An emergency stop is released by turning its knob 45° clockwise, and a spring must then turn the knob back against the drag of a greased seal, 200,000 times at -25 to +40 °C. It lives between a fixed cup of 21 mm bore and an arbor on the knob up to 16.7 mm thick; above the cup's floor the knob's ceiling is 20.5 mm high at rest and 13.5 mm with the knob pushed in. On a 9.5 mm radius the floor has a slot 1.2 mm wide, 8 mm deep and 30° long, and the ceiling, 107° anticlockwise from the slot's clockwise end, a hole 2 mm deep; at assembly the knob is wound up before its ribs enter a step 3 mm above the floor, 6 mm before it is home, and 30,000 are fitted a year.

The spring has to turn the knob and also shorten with it, so it is an open coil of spring steel wire with an axial tang at each end, bent in one run.

The wire is 1.1 mm thick, in 4.44 turns of 18.0 mm mean diameter. Its rate is 206,000 × 1.1⁴ / (64 × 18.0 × 4.44) = 59 N mm per radian. Fitted 70° open, it gives 72 N mm at home and 118 N mm at full twist, where the wire sees 32 × 118 / (π × 1.1³) = 900 MPa.

The model draws the spring free, as it is coiled, with the upper tang 177° anticlockwise from the lower one. At home they stand 107° apart, and the coil has 4.25 turns of 18.8 mm. Coiled to that shape, it would give nothing at home and only 46 N mm at full twist. The free bore is 16.9 mm, which still passes over the 16.7 mm arbor.

Turning the knob opens the coil. Its outside is 19.1 mm free and 19.9 mm at home, and grows to about 20.5 mm at full twist, which still clears the 21 mm cup. The 3.9 mm pitch leaves 2.8 mm between turns, so the coil can be squeezed when the knob goes in.

The upper tang reaches 2 mm into the knob and the lower one 8 mm into the cup's floor. The long one is already 2 mm in its slot when the knob's ribs reach their step, so the knob can be wound first and then dropped in.

Until the coil is wound open, an upright tang stands at a 9.1 mm radius, 0.4 mm inside slot and hole. The short one is sprung out into its hole by hand. The long one is out of reach under the knob and would land on the slot's edge, so it leans 2.4° outward. That brings its tip to 9.5 mm, and the slot straightens it as the knob drops in.

The model, in CadQuery:

```python
"""Twist spring, drawn free, as it is coiled; at home it sits 70° open. It is set on the knob's arbor; its long tang finds the body's slot first, and the knob is turned until its ribs drop in."""

from math import atan, pi, tan
import cadquery as cq

CUP_FLOOR = 3
CEILING = 23.5
COIL_R = 9  # 9.4 at home
COIL_WIRE = 1.1
COIL_TURNS = 4.444  # 4.25 at home, 70° fewer
COIL_PITCH = 3.92
TANGS = (8, 2)
TANG_BEND = 1.5
TANG_ANGLE = 24
TANG_LEAN = 2.4  # brings the long tang's tip out to the slot


def coil_path():
    """An open coil with an axial tang at each end."""
    rise, slope = COIL_TURNS * COIL_PITCH, atan(COIL_PITCH / (2 * pi * COIL_R))
    coil = cq.Wire.makeHelix(
        COIL_PITCH, rise, COIL_R, center=cq.Vector(0, 0, (CUP_FLOOR + CEILING - rise) / 2)
    ).Edges()[0]
    up = cq.Vector(0, 0, 1)
    lean = cq.Vector(-tan(TANG_LEAN * pi / 180), 0, 1).normalized()  # the coil starts on +x
    bend = TANG_BEND * tan(pi / 4 - slope / 2)
    start, end = coil.startPoint(), coil.endPoint()
    low_knee = start - (coil.tangentAt(0) + lean) * bend
    low_tip = low_knee - lean * ((low_knee.z - CUP_FLOOR + TANGS[0]) / lean.z)
    high_knee = end + (coil.tangentAt(1) + up) * bend
    path = cq.Wire.assembleEdges(
        [
            cq.Edge.makeLine(low_tip, low_knee),
            cq.Edge.makeTangentArc(low_knee, lean, start),
            coil,
            cq.Edge.makeTangentArc(end, coil.tangentAt(1), high_knee),
            cq.Edge.makeLine(high_knee, cq.Vector(high_knee.x, high_knee.y, CEILING + TANGS[1])),
        ]
    )
    return path.rotate(cq.Vector(0, 0, 0), up, TANG_ANGLE)


path = coil_path()
tang_tip = path.startPoint().toTuple()

spring = (
    cq.Workplane("XY", origin=tang_tip)
    .circle(COIL_WIRE / 2)
    .sweep(path, transition="transformed")
)

result = spring
```
